Nuts of 12 to 30 mm come over the top of a drum, wedged between rows of fingers, and have to be lifted out and sent forwards into a basket. One tooth works in each gap between rows; 168,000 a year.

Datum is the drum's centre. The teeth hang on a 26.9 mm shaft 212 ahead and 45.5 up, at 15.8 mm spacing. The finger rows are 15.8 mm apart too, 7 mm thick out to 131 mm radius, with 6.4 mm balls out to 190. Below the fingers the drum is a smooth rim of 118 mm radius, with a joint at the middle of each gap that may open by 2 mm. The rows drift sideways by a millimetre or two, and twigs get in. A basket tube of 26.9 mm sits 219 ahead and 129 up. Allow 25 N from a stuck nut.

Because the rows drift, each tooth is separate and follows its own gap. Its hub is 15.5 mm wide on a 15.8 mm spacing, with a 27.4 mm bore, so it floats and pivots. Its own weight lays the tip on the rim near the top of the drum. A twig can be freed by swinging the tooth up, about 45° before it meets the basket tube.

The curved back starts 2.2 mm above the rim and rises steadily away from the drum's centre, past the finger tips, so the turning drum pushes each nut out and it rolls on down over the hub.

The blade is 3.2 mm thick, with a back 6.4 mm wide. That leaves 1.2 mm a side between the finger roots and 9.4 mm between teeth, too narrow for a 12 mm nut. The tip narrows to 4.4 mm to lead in between the fingers, and still bridges the joint.

It is moulded in PP with the bore along the pull, so the mould needs no slides.

The model, in FreeCAD:

```python
"""Comb tooth, seen from the side: x aft, y up, z across.

Its points are laid out from the drum's centre; the finished tooth has its origin in the middle of its hub, on the shaft's axis.
"""

import math

import FreeCAD as App
import Part
from FreeCAD import Vector

DRAFT = 0.7
BORE = 27.4  # runs on the 26.9 shaft
PITCH = 15.8
RIM_R = 118
COMB = Vector(-212, 45.5, 0)
TOOTH_T, TOOTH_HUB_R, TIP_ANGLE, TIP_H = 3.2, 15.8, 92, 2.2
FLANGE_W, FLANGE_T = 6.4, 2.6  # along the tooth's back, so that the smallest nuts don't drop between the teeth
TOOTH_HUB_W = PITCH - 0.3  # each tooth floats on the shaft and follows its own gap
TIP_TAPER = ((0, 4.4), (2, FLANGE_W))  # widths back from the tip: it bridges the seam of two rims, and leads in between the fingers' roots
TOOTH_BACK = (Vector(-216, 58, 0), Vector(-111, 111.5, 0))
TOOTH_BELLY = (Vector(-105, 102.5, 0), Vector(-203, 40, 0))


def polar(r, angle):
    return Vector(r * math.cos(math.radians(angle)), r * math.sin(math.radians(angle)), 0)


def disc(center, r, draft=DRAFT, start=0.0):
    """A drafted disc on the near side of the middle plane, where its radius is r; a negative draft widens it away from that plane."""
    top, slope = TOOTH_HUB_W / 2, math.tan(math.radians(draft))
    return Part.makeCone(
        r - start * slope, r - top * slope, top - start, Vector(center.x, center.y, start)
    )


tip, toe = polar(RIM_R + TIP_H, TIP_ANGLE), polar(RIM_R, TIP_ANGLE)
back = Part.Circle(TOOTH_BACK[0], TOOTH_BACK[1], tip)
belly = Part.Circle(toe, TOOTH_BELLY[0], TOOTH_BELLY[1])

# The near half of the blade, between the hub and the tip's end face
outline = Part.makePolygon([
    TOOTH_BACK[0],
    TOOTH_BELLY[1],
    polar(RIM_R - 10, TIP_ANGLE),
    polar(RIM_R + 30, TIP_ANGLE),
    Vector(TOOTH_BACK[0].x, RIM_R + 30, 0),
    TOOTH_BACK[0],
])
# Extruded at a slant, which gives the end face its draft
lean = polar(FLANGE_W / 2 * math.tan(math.radians(DRAFT)), TIP_ANGLE + 90)
blade = (
    Part.Face(outline)
    .extrude(lean + Vector(0, 0, FLANGE_W / 2))
    .common(disc(back.Center, back.Radius))
    .cut(disc(belly.Center, belly.Radius, -DRAFT))
)

# Thin the blade beside the flange
blade = blade.cut(disc(back.Center, back.Radius - FLANGE_T, -DRAFT, TOOTH_T / 2))

# Taper the flange towards the tip
section = [(x, w / 2) for x, w in TIP_TAPER] + [(0, FLANGE_W), (-1, TIP_TAPER[0][1] / 2)]
start = tip - polar(RIM_R / 2, TIP_ANGLE)
points = [start + polar(x, TIP_ANGLE + 90) + Vector(0, 0, z) for x, z in section]
taper = Part.Face(Part.makePolygon(points + points[:1])).extrude(polar(RIM_R, TIP_ANGLE))
blade = blade.cut(taper)

# Add the hub that runs on the shaft, and the far half
hub = Vector(0, 0, 0)
half = (
    blade.translated(COMB * -1)
    .fuse(disc(hub, TOOTH_HUB_R))
    .cut(disc(hub, BORE / 2, -DRAFT))
)
tooth = half.fuse(half.mirror(hub, Vector(0, 0, 1))).removeSplitter()

result = tooth
Part.show(result)
```
